The coating chamber has a large side port that we mostly don't need. Please adapt it to a small one for gauges or leak tests. 25 a year.

Chamber side: a CF100 flange to ISO 3669, 152 mm outside, with a knife edge and sixteen M8 threads on a 130.3 mm circle. A flat rubber gasket goes between. The bolts are put in from outside.

Outer side: a CF40 connection, with a copper gasket and six M6 bolts on a 58.7 mm circle. For now it carries a blank 12.7 mm thick, held by bolts 25 mm long. The passage should be the full 35 mm.

From the chamber's flange face to the front edge of the machine there are 60 mm. Adapter, blank and bolt heads must stay within that.

Air presses on the port from outside; inside we need 7 x 10^-7 mbar.

Both connections fit into the thickness of one flange, so there is no tube between them and nothing to weld. The disc is 152 mm across and 20 mm thick, turned from 304 stainless bar, with the knife edges cut on the lathe too and the bolt holes drilled. With gaskets, blank and bolt heads the port stands 38 mm out, well inside the 60.

The back has the CF100 knife edge and sixteen 8.4 mm clearance holes. The front has the CF40 knife edge round a 35 mm bore.

The six M6 holes must be blind. Their circle of 58.7 mm lies inside the large seal of 115 mm, so a hole right through would open into the vacuum. They are 15 mm deep, which leaves almost 4 mm of steel behind them. A 25 mm bolt through the blank enters 11.6 mm, so it can't reach the bottom before it clamps.

CAD program (build123d, mm):

```python
"""Reducer flange. Zero-length reducer, CF100 to CF40."""

import math
from build123d import *

UP = Rot(0, 0, 0)
DOWN = Rot(180, 0, 0)
CENTRE = [(0, 0)]
CUT = Mode.SUBTRACT
CF = {16: (34, 7.5, 6, 4.4, 27, 21.4, 18.3, 18, 15), 40: (70, 12.7, 6, 6.7, 58.7, 48.3, 41.9, 38, 35), 100: (152, 20, 16, 8.4, 130.3, 120.6, 115.3, 102, 98)}
KNIFE_TIP, KNIFE_FLOOR, KNIFE_ANGLE, KNIFE_ROOT = 0.65, 1.2, 20, 0.7


def polar(r, angle):
    return r * math.cos(math.radians(angle)), r * math.sin(math.radians(angle))


def circle_of(n, d, start=0, about=(0, 0)):
    """n places on a bolt circle."""
    return [(about[0] + u, about[1] + v) for u, v in (polar(d / 2, start + 360 * k / n) for k in range(n))]


def start_plane(axis, a, b):
    """Where a feature from a to b along the axis starts. Its u and v are the two other coordinates, in the order x, y, z."""
    return Plane.XZ.offset(-max(a, b)) if axis == "Y" else {"X": Plane.YZ, "Z": Plane.XY}[axis].offset(min(a, b))


def rod(d, a, b, at=CENTRE, axis="Z", mode=Mode.ADD, place=UP):
    with Locations(*[place * start_plane(axis, a, b).location * Pos(*spot) for spot in at]):
        Cylinder(d / 2, abs(b - a), align=(Align.CENTER, Align.CENTER, Align.MIN), mode=mode)


def bore(d, a, b, at=CENTRE, axis="Z", place=UP):
    rod(d, a, b, at, axis, CUT, place)


def turned(profile, mode=Mode.ADD, place=UP, rounds=()):
    """A profile of (r, z) about z; rounds: (corner, radius)."""
    with BuildSketch(Plane(place * Plane.XZ.location)) as section:
        Polygon(*profile, align=None)
        for corner, r in rounds:
            fillet(section.vertices().sort_by_distance(profile[corner])[0], r)
    revolve(section.sketch, Axis.Z.located(place), mode=mode)


def knife_edge(size, place=UP):
    """The gasket recess of a CF flange, cut upward into the face at z = 0."""
    wall, tip = CF[size][5] / 2, CF[size][6] / 2
    turned([(0, 0), (wall, 0), (wall, KNIFE_TIP + (wall - tip) * math.tan(math.radians(KNIFE_ANGLE))), (tip, KNIFE_TIP), (tip, KNIFE_FLOOR), (0, KNIFE_FLOOR)], CUT, place, [(2, KNIFE_ROOT)])


def cf_holes(size):
    return circle_of(CF[size][2], CF[size][4], 180 / CF[size][2])


def cf_flange(size, tap=None):
    """A CF flange with its face at z = 0, looking down."""
    r, t = CF[size][0] / 2, CF[size][1]
    turned([(0, 0), (r - 0.8, 0), (r, 0.8), (r, t - 0.8), (r - 0.8, t), (0, t)])
    knife_edge(size)
    bore(tap or CF[size][3], 0, t, cf_holes(size))


t = CF[100][1]
with BuildPart() as flange:
    cf_flange(100)
    knife_edge(40, Pos(0, 0, t) * DOWN)
    bore(CF[40][8], 0, t)
    bore(6, t - 15, t, cf_holes(40))

result = flange.part
```
